At the foot of a lifting column, this part joins the column's spine to its carriage and carries one end of the lift's shaft. All places are from that shaft's axis, seen from the front. The carriage's vertical face is 59 mm to the right, with M6 screws 19.8 and 95.8 mm down. The spine, 40 mm wide, is centred 14 mm to the left, with M6 threads 64, 97 and 130 mm up. The shaft's 6001 bearing must float axially on a wave washer that needs 1.5 mm. An encoder takes two M3 screws, 23 mm to either side. A floor sheet is screwed on 157.8 mm down, with an M4 screw 49 mm to the right. Through the bearing's plane pass a motor brake of 70 mm diameter, 107.8 mm straight down, and a switch block 38 × 20 mm, 25 mm left and 41 mm down. The bearing takes 350 N upward, the spine 14 N m in that plane. Yearly need: 300.

The moment acts in the plate's own plane, where a flat plate is stiffest. So the cheek is a 12 mm plate of aluminium 6061-T6, laser cut, with the bearing seat then bored on the mill.

The seat is 28 mm wide and 9.5 mm deep: 8 mm for the bearing and 1.5 mm for the washer. A 2.5 mm shoulder with a 22 mm bore remains behind it.

Twelve millimetres also leave 3 mm of metal either side of the M6 threads in the right edge, which take the carriage's screws. The bearing's 350 N, 59 mm from the carriage's face, adds 20.7 N m to the spine's 14 N m. At 34.7 N m over 76 mm, these see at most 456 N of pull, and 175 N each across them, which is little for an M6.

The lower left is cut away in two steps. The first clears the switch block by 4 mm at its side, the second the brake by 3 mm. What is left is a leg 21 mm wide along the carriage, down to the floor sheet and its M4 thread.

CAD program (CadQuery, mm):

```python
"""Cheek, in the machine's coordinates: x to the right, y to the rear, z up, with the shaft's axis at x = -369, z = 207.8."""

import math
import cadquery as cq

SHEET = 2
PLATE = 12
CLEAR = {3: 3.4, 4: 4.5, 5: 5.5, 6: 6.6, 8: 8.4}
PITCH = {3: 0.5, 4: 0.7, 5: 0.8, 6: 1, 8: 1.25, 10: 1.5}
BEARING = {"6000": (10, 15.1, 26, 8), "6001": (12, 17.1, 28, 8), "6203": (17, 24.4, 40, 12)}  # bore, inner ring, outside, width
SCREW_Z = 150
COL_X = (-432, -298)
COL_LOW = 48
SPINE_X = (-403, -363)
SPINE_Y = (-273, -173)
BELT_X = -369
Y_MOTOR_Z = 100
JACK_Z = Y_MOTOR_Z + 107.8
WAVE_ROOM = 1.5
CHEEK_SHOULDER = 220
CHEEK_Y = (SPINE_Y[0] - PLATE, SPINE_Y[0])


def tapped(size, depth):
    """A blind thread, drilled three pitches deeper, from the origin down."""
    drill = round(size - PITCH[size], 1) / 2
    deep = depth + 3 * PITCH[size]
    tip = deep + drill / math.tan(math.radians(59))
    return (
        cq.Workplane("XZ")
        .polyline([(0, 0), (size / 2, 0), (size / 2, -depth), (drill, -depth), (drill, -deep), (0, -tip)])
        .close()
        .revolve(360, (0, 0, 0), (0, 1, 0))
    )


right, low, left, top = COL_X[1] - PLATE, COL_LOW + SHEET, -418, 352
middle = sum(CHEEK_Y) / 2

# x, z and the corner's radius
upper = [
    (right, low, 0),
    (right, CHEEK_SHOULDER, 0),
    (-340, CHEEK_SHOULDER, 8),
    (SPINE_X[1], 300, 8),
    (SPINE_X[1], top, 4),
    (SPINE_X[0], top, 4),
    (left, 240, 8),
]
lower = [(left, 186, 4), (-371, 186, 6), (-371, 148, 4), (-331, 148, 6), (-331, low, 0)]  # clears the brake and the switch block
outline = upper + lower

cheek = (
    cq.Workplane("XZ", origin=(0, CHEEK_Y[0], 0))
    .polyline([(x, z) for x, z, r in outline])
    .close()
    .extrude(-PLATE)
)
for x, z, r in outline:
    if r:
        cheek = cheek.edges(cq.selectors.NearestToPointSelector((x, middle, z))).fillet(r)

# A bearing seat with its lead-in
seat = BEARING["6001"][2] / 2
shoulder = CHEEK_Y[1] - BEARING["6001"][3] - WAVE_ROOM
bore = (
    cq.Workplane("XY", origin=(BELT_X, 0, JACK_Z))
    .polyline([
        (0, CHEEK_Y[1]),
        (seat + 0.4, CHEEK_Y[1]),
        (seat, CHEEK_Y[1] - 0.4),
        (seat, shoulder),
        (11, shoulder),
        (11, CHEEK_Y[0]),
        (0, CHEEK_Y[0]),
    ])
    .close()
    .revolve(360, (0, 0, 0), (0, 1, 0))
)
cheek = cheek.cut(bore)

# Cheek screws
side_thread = tapped(6, 13).rotate((0, 0, 0), (0, 1, 0), 90)
for z in (SCREW_Z - 38, SCREW_Z + 38):
    cheek = cheek.cut(side_thread.translate((right, middle, z)))

# Floor screw
cheek = cheek.cut(tapped(4, 8).rotate((0, 0, 0), (1, 0, 0), 180).translate((-320, middle, low)))

# Spine screws and encoder screws
front = cq.Workplane("XZ", origin=(0, CHEEK_Y[0], 0))
cheek = (
    cheek.copyWorkplane(front)
    .pushPoints([(sum(SPINE_X) / 2, z) for z in (272, 305, 338)])
    .hole(CLEAR[6])
    .copyWorkplane(front)
    .pushPoints([(BELT_X - 23, JACK_Z), (BELT_X + 23, JACK_Z)])
    .hole(3)
)

result = cheek
```
